Two of the four rotors on a 0.5 kg racing quadcopter turn clockwise, seen from above. This is their propeller.

- Duty: about 9 N of thrust at 25,000 rpm, from a motor that gives 0.11 N m for seconds.
- Seat: a flat 11 mm across; heights count from it.
- Stud: 5 mm, with a 0.4 mm fillet at its foot, threaded M5 left-hand from 6 to 15 mm up, so that a propeller that slips tightens its nut. A lock nut 6.2 mm high goes on top.
- Neighbouring rotor axes are 134.4 mm apart, with equal propellers.
- A fixed plate edge hangs 9.8 mm above the seat, over the blades beyond 55 mm radius. Tips may rise 2.5 mm in flips at 1,000 degrees a second.
- A motor guard stands up to 6.5 mm below the seat, within 16 mm of the axis.
- Crashes into grass are routine, at 5 to 35 °C.
- 2,000 a year, from a mould that opens in one line without slides.

Crashes decide the material: polycarbonate bends where a stiffer, brittle plastic would snap. It is injection moulded between two halves.

- **Diameter:** 124 mm, so neighbouring tips pass 10 mm apart. Three blades, with chords up to 15.4 mm, put enough area in that disc.
- **Strength:** the blades thin from 3.4 mm inside the hub to 1.3 mm at the tip. At 12 mm radius, outward pull gives about 12 MPa, lift at most 17 MPa and a fast flip about as much again, against some 60 at yield. A 1 mm fillet eases the root.
- **Height:** the middle of every chord lies 3.75 mm up, at half the hub's height, so the outward pull doesn't bend the blade. Near the plate edge the blades reach about 5.6 mm, and 8.1 mm in a flip.
- **Hub:** 13.5 mm across and 7.5 mm high, so the nut finds thread and stud is left above it. The bore is 5.05 mm, widening upward for the core pin; its 0.5 mm chamfer clears the stud's fillet. The lower mould half forms the hub's sides under the blades, up to about 3.3 mm high; a hub that narrowed only upward, by 0.6°, would catch it there by about 0.03 mm. So the hub is widest at 3.75 mm up, and its sides curve in by 0.04 mm to either end, 0.6° on average. One smooth curve leaves no ridge across the root fillets.
- **Edges:** at least 0.9 mm thick, measured upright like the blade's other thicknesses, or about 0.8 mm square to the blade, so that they fill.

CAD program (build123d, mm):

```python
"""Propeller CW."""

from math import cos, radians, sin, tan
from build123d import *

ON_FLOOR = (Align.CENTER, Align.CENTER, Align.MIN)
BLADES, HUB_D, HUB_H, HUB_DRAFT, PROP_BORE = 3, 13.5, 7.5, 0.6, 5.05
ROOT_FILLET, BORE_CHAMFER = 1, 0.5  # the chamfer clears the stud's root
BLADE_Z = HUB_H / 2  # the middle of every chord lies at this height, so that the blade's pull doesn't bend it
BLADE = (  # radius, chord, blade angle, thickness, thickness at the edges, leading edge ahead of the blade's line
    (4, 10.2, 14, 3.4, 1.5, 4.9),
    (12, 12.6, 23, 2.4, 1.05, 5.8),
    (20, 14.6, 23.5, 1.85, 0.9, 6.6),
    (30, 15.4, 21, 1.7, 0.9, 7),
    (40, 15, 19, 1.6, 0.9, 6.9),
    (50, 13.4, 16, 1.5, 0.9, 6.4),
    (57, 11.6, 14, 1.4, 0.9, 5.7),
    (60.5, 9.4, 13, 1.35, 0.9, 4.7),
    (62, 6, 13, 1.3, 0.9, 3))  # edges and tips thick enough to fill
CREST, CAMBER = 0.45, 0.15  # the thickest place along the chord; how far its middle stands up, of the thickness
CLOCKWISE = -1


def polar(r, angle):
    return r * cos(radians(angle)), r * sin(radians(angle))


def blade_point(row, hand, along, up):
    """A point of the blade's section: along its chord from 0 at the leading edge to 1, and up from the chord."""
    r, chord, angle, _, _, lead = row
    back, drop = polar(chord, angle)
    return Vector(r, hand * (lead - along * back), BLADE_Z + (0.5 - along) * drop + up)


def blade_section(row, hand):
    thick, edge = row[3:5]
    top = [blade_point(row, hand, *p) for p in ((0, edge / 2), (CREST, thick * (CAMBER + 0.5)), (1, edge / 2))]
    under = [blade_point(row, hand, *p) for p in ((0, -edge / 2), (CREST, thick * (CAMBER - 0.5)), (1, -edge / 2))]
    sides = [Edge.make_spline(points, parameters=[0, CREST, 1]) for points in (top, under)]
    return Face(Wire([sides[0], Edge.make_line(top[-1], under[-1]), sides[1], Edge.make_line(under[0], top[0])]))


hand = CLOCKWISE

sections, lean = [blade_section(row, hand) for row in BLADE], HUB_H * tan(radians(HUB_DRAFT))
with BuildPart() as blade:
    loft(sections)
with BuildPart() as propeller:
    end = (HUB_D - lean) / 2  # the hub is widest at half height, so that both mould halves let go
    with BuildSketch(Plane.XZ):
        with BuildLine():  # on the -x side, so that the hub's seam lies between two blades
            Bezier((-end, 0), (end - HUB_D, HUB_H / 2), (-end, HUB_H))
            Polyline((-end, HUB_H), (0, HUB_H), (0, 0), (-end, 0))
        make_face()
    revolve(axis=Axis.Z)
    with PolarLocations(0, BLADES):
        add(blade.part)
    fillet(propeller.faces().filter_by(GeomType.REVOLUTION).edges().filter_by(GeomType.BSPLINE), ROOT_FILLET)
    Cone(PROP_BORE / 2 + BORE_CHAMFER, PROP_BORE / 2, BORE_CHAMFER, align=ON_FLOOR, mode=Mode.SUBTRACT)
    with Locations((0, 0, BORE_CHAMFER)):
        Cone(PROP_BORE / 2, PROP_BORE / 2 + lean, HUB_H - BORE_CHAMFER, align=ON_FLOOR, mode=Mode.SUBTRACT)

result = propeller.part
```
